- Covers the links, sense wires and monitor board on top of an eight-cell battery stack, so that fingers and dropped tools stay off live metal when the cabinet's lid is off. A technician should see the small fuses on the links without removing it.
- Datum: middle of the stack, on the upper rim of the moulded carrier below; x runs along the row of cells.
- The rim measures 489 x 415 mm. Bosses flush with it, at (±220, ±80), have pilot holes for 2.9 mm tapping screws.
- Each cell has a burst vent, 24 mm along x and 52 mm along y, at y = 0 and a pitch of 61 mm. Gas must escape straight up. Carrier walls at y = ±36 rise to the rim and part the vents from live metal.
- Lifting eye bolts, 36 mm across, are screwed in at (±256, ±110) with this part in place.
- It carries only its own weight.
- 20,000 a year; dry, 0 to 40 °C.

This part carries only its own weight, and everything it touches lies in one plane, so a flat sheet is enough. Clear polycarbonate insulates and shows the fuses beneath; the V0 grade is flame-retardant. The sheet is 1 mm thick and is cut with all its openings on a steel-rule die.

At 490 x 416 mm it covers the carrier's whole rim. Four 3.4 mm holes take the tapping screws.

Eight slots, 24 x 52 mm, lie exactly over the cell vents, so gas meets no plastic on its way up. A finger would fit through them, but the carrier's walls on both sides keep it away from the links.

The eye bolts stand 11 mm outside the cover's ends, yet their 36 mm rings sweep over its edge. Each end therefore has two scallops of 21 mm radius, which leave 3 mm round a turning ring. Without them, the cover would have to come off before every lift.

CAD program (build123d, mm):

```python
"""Stack cover."""

from build123d import *

CELLS = 8
CELL_T = 59
VENT = (52, 24)
PAD_T = 2
BOARD_T = 1
CELL_PITCH = CELL_T + PAD_T
CELL_X = [(k - (CELLS - 1) / 2) * CELL_PITCH for k in range(CELLS)]
CELLS_END = CELL_X[-1] + CELL_T / 2
PLATE_X = CELLS_END + PAD_T + BOARD_T
PLATE_LINE = 10  # from the inner face of the plate at the stack's end to the line of the eye bolts
LIFTING_Y = 110
EYE_ROOM = 42
CARRIER_L = 490
CARRIER_W = 416
CARRIER_R = 6
COVER_T, COVER_SCREWS = 1, [(x, y) for x in (-220, 220) for y in (-80, 80)]
CLEAR = {3: 3.4, 4: 4.5, 5: 5.5, 6: 6.6, 8: 9, 10: 11}


def holes(plane, points, d):
    with BuildSketch(plane) as sketch:
        with Locations(*points):
            Circle(d / 2)
    return sketch.sketch


def carrier_plan(inset=0):
    """Outline of carrier and cover, scalloped so that the four eye bolts can be turned."""
    with BuildSketch() as plan:
        Rectangle(CARRIER_L - 2 * inset, CARRIER_W - 2 * inset)
        with GridLocations(2 * (PLATE_X + PLATE_LINE), 2 * LIFTING_Y, 2, 2):
            Circle(EYE_ROOM / 2 + inset, mode=Mode.SUBTRACT)
        fillet([corner for corner in plan.vertices() if abs(corner.X) > CARRIER_L / 2 - inset - 1], CARRIER_R - inset)
    return plan.sketch


with BuildPart() as cover:
    extrude(carrier_plan(), COVER_T)
    extrude(holes(Plane.XY, COVER_SCREWS, CLEAR[3]), COVER_T, mode=Mode.SUBTRACT)
    with BuildSketch():
        with Locations(*[(x, 0) for x in CELL_X]):
            SlotOverall(*VENT, rotation=90)
    extrude(amount=COVER_T, mode=Mode.SUBTRACT)

result = cover.part
```
